A weeding robot pulls its toolbar by two parallel beams, and this is one of them, centred 65 mm from the machine's centreline. Measured back from the hinge axis, a 32 mm pivot tube crosses it at 0, a plate 80 mm long is fixed under it at 595, where a 60 mm spring seat moves on the centreline, and the toolbar's front face stands at 895; the posts that hold the hinge begin 145 mm from the centreline. Three hoes, 755 mm below the beams and up to 100 mm lower when let down in their clamps, drag 500 N each, or 1,000 N each when all meet stones; 24 beams a year, outdoors.

At the toolbar the hoes bend the pair with 1,500 N x 0.755 m = 1,130 N m, half of it in each beam. Square tube of 40 x 40 x 3 mm has a section modulus of about 4,810 mm³, so 118 MPa. If all three hoes meet stones it doubles to 235 MPa, just where S235 yields, so I use S355. With the hoes let down by 100 mm it comes to 3,000 N x 0.855 m / 2 / 4,810 mm³ = 267 MPa, which S355 still carries.

At 40 mm wide, the two beams leave 90 mm between them, 15 mm on each side of the spring seat.

The tube is sawn to 925 mm: 895 mm back to the toolbar and 30 mm ahead of the hinge. That leaves 13.8 mm of steel in front of the cross hole, for the weld round the pivot tube. The hole is 32.4 mm wide, because the 32 mm tube has to slide through four walls in line, and a 32 mm hole would give it no play. The nose stays open, with its edges broken. The pivot tube nearly plugs it, though, and the toolbar closes the rear, so a 5 mm vent follows 70 mm behind the hinge.

CAD program (OpenSCAD, mm):

```openscad
// Draw beam. z runs back from its nose, so the hinge axis lies at z = 30; -y is down.

$fn = 96;

VENT = 5;
VENT_AT = 100;
WELD_PLAY = 0.4;  // a tube or pin in the hole that it is welded into
EDGE_BREAK = 0.4;  // chamfer on the cut edges that a hand meets, where a piece is too large to tumble
PIVOT_NOSE = 30;
BOSS_D = 32;
BAR = 40;
BAR_WALL = 3;
BAR_SS = [915, 1285];
eps = 0.01;

// A square with round corners, extruded; flare widens it at z0 on every side.
module pad(w, r, z0, z1, flare = 0) {
    hull()
        for (x = [-1, 1], y = [-1, 1])
            translate([x * (w / 2 - r), y * (w / 2 - r), z0])
                cylinder(h = z1 - z0, r1 = r + flare, r2 = r);
}

function tube_radius(wall) = 1.5 * wall;

// Square hollow section along z, with the edges of its end at z = 0 chamfered.
module tube(w, wall, length) {
    r = tube_radius(wall);
    bore_w = w - 2 * wall;
    bore_r = r - wall;

    difference() {
        hull() {
            pad(w, r, 0, EDGE_BREAK, -EDGE_BREAK);
            pad(w, r, EDGE_BREAK, length);
        }
        pad(bore_w, bore_r, -eps, length + eps);
        pad(bore_w, bore_r, -eps, EDGE_BREAK, EDGE_BREAK + eps);
    }
}

// Lets the hot air out of a tube that welding closes, or the rain out of an upright one; on its -y side.
module vent(at = VENT_AT) {
    translate([0, 0, at])
        rotate([90, 0, 0])
            cylinder(h = BAR, d = VENT);
}

BEAM_L = PIVOT_NOSE + BAR_SS[0] - BAR / 2;

difference() {
    tube(BAR, BAR_WALL, BEAM_L);
    translate([0, 0, PIVOT_NOSE])
        rotate([0, 90, 0])
            cylinder(h = 2 * BAR, d = BOSS_D + WELD_PLAY, center = true);
    vent();
}
```
